A linear actuator raises a mower's cutting deck. Its rear eye sits in an opening of the chassis wall, on a pin held at both ends. This part holds the pin's inner end; a separate support outside the wall holds the other.

Datum: the pin's axis and the wall's inner face.
- The opening's rear edge is 13.5 mm behind the pin; sound wall lies behind it.
- The pin is a 10 mm shoulder screw with M8 thread. Its shoulder must seat 16.5 mm inboard of the wall.
- The eye is 19.6 mm wide, centred 5 mm inboard.
- The actuator's gear case begins 14 mm ahead of the pin, and tilts with the actuator from 3 to 13 degrees upward.
- A 50 mm pivot boss is centred 34 mm behind and 62 mm below the pin.
- Load: 1,500 N along the actuator, either way, about half of it here.
- Mud and vibration; 600 a year.

The pin's seat is 16.5 mm inboard of the wall that must carry it, so the part is a joggled strap: a foot on the wall behind the opening, a slope, and a flat under the pin. I laser cut it from 4.8 mm mild steel, fold it twice and weld the foot to the wall.

Half the load, 750 N, acts 16.5 mm off the foot and bends the strap with 12.4 N m. At 28 mm width that is about 117 MPa. With the full 1,500 N it would be near yield, so the outer support is needed.

The 8.1 mm hole passes the thread and leaves a face for the shoulder. The strap ends 11 mm ahead of the pin. Its front corners are cut back 7 mm, because the gear case leans toward the upper one as it tilts; a square corner would come within about 0.2 mm. The lower edge is 14 mm below the pin, well above the boss.

The model, in CadQuery:

```python
"""Actuator bracket. Its foot lies on the side plate at z = 0; the actuator's pin is the z axis."""

import math

import cadquery as cq
from cadquery.selectors import NearestToPointSelector

WALL = 3.04
PLATE = 4.76
BEND_R = 5.5  # inside radius
SHELL_Y = 300  # outer face of the side plates
INNER_Y = SHELL_Y - WALL
RAM_BRACKET_XS, RAM_BRACKET_H = (-104, -68, -32, 11), 28  # from the actuator's pin
RAM_CHEEK_STEP = 2.2
RAM_SEAT_Y = SHELL_Y + RAM_CHEEK_STEP + WALL + 0.2 - 25  # the bracket's face, under a 10 x 25 shoulder screw

foot, knee, ankle, tip = RAM_BRACKET_XS
step = RAM_SEAT_Y - INNER_Y
mitre = PLATE * math.tan(math.atan2(-step, knee - ankle if knee > ankle else ankle - knee) / 2)

bracket = (
    cq.Workplane("XZ")
    .polyline(
        [
            (tip, step),
            (ankle, step),
            (knee, 0),
            (foot, 0),
            (foot, -PLATE),
            (knee - mitre, -PLATE),
            (ankle - mitre, step - PLATE),
            (tip, step - PLATE),
        ]
    )
    .close()
    .extrude(RAM_BRACKET_H / 2, both=True)
)

# inside, then outside of each bend
for x, z, r in [
    (ankle, step, BEND_R),
    (ankle - mitre, step - PLATE, BEND_R + PLATE),
    (knee - mitre, -PLATE, BEND_R),
    (knee, 0, BEND_R + PLATE),
]:
    bracket = bracket.edges("|Y").edges(NearestToPointSelector((x, 0, z))).fillet(r)

bracket = bracket.edges("|Z").edges(">X").chamfer(7)
bracket = bracket.cut(cq.Workplane("XY").circle(8.1 / 2).extrude(-2 * RAM_BRACKET_H))

result = bracket
```
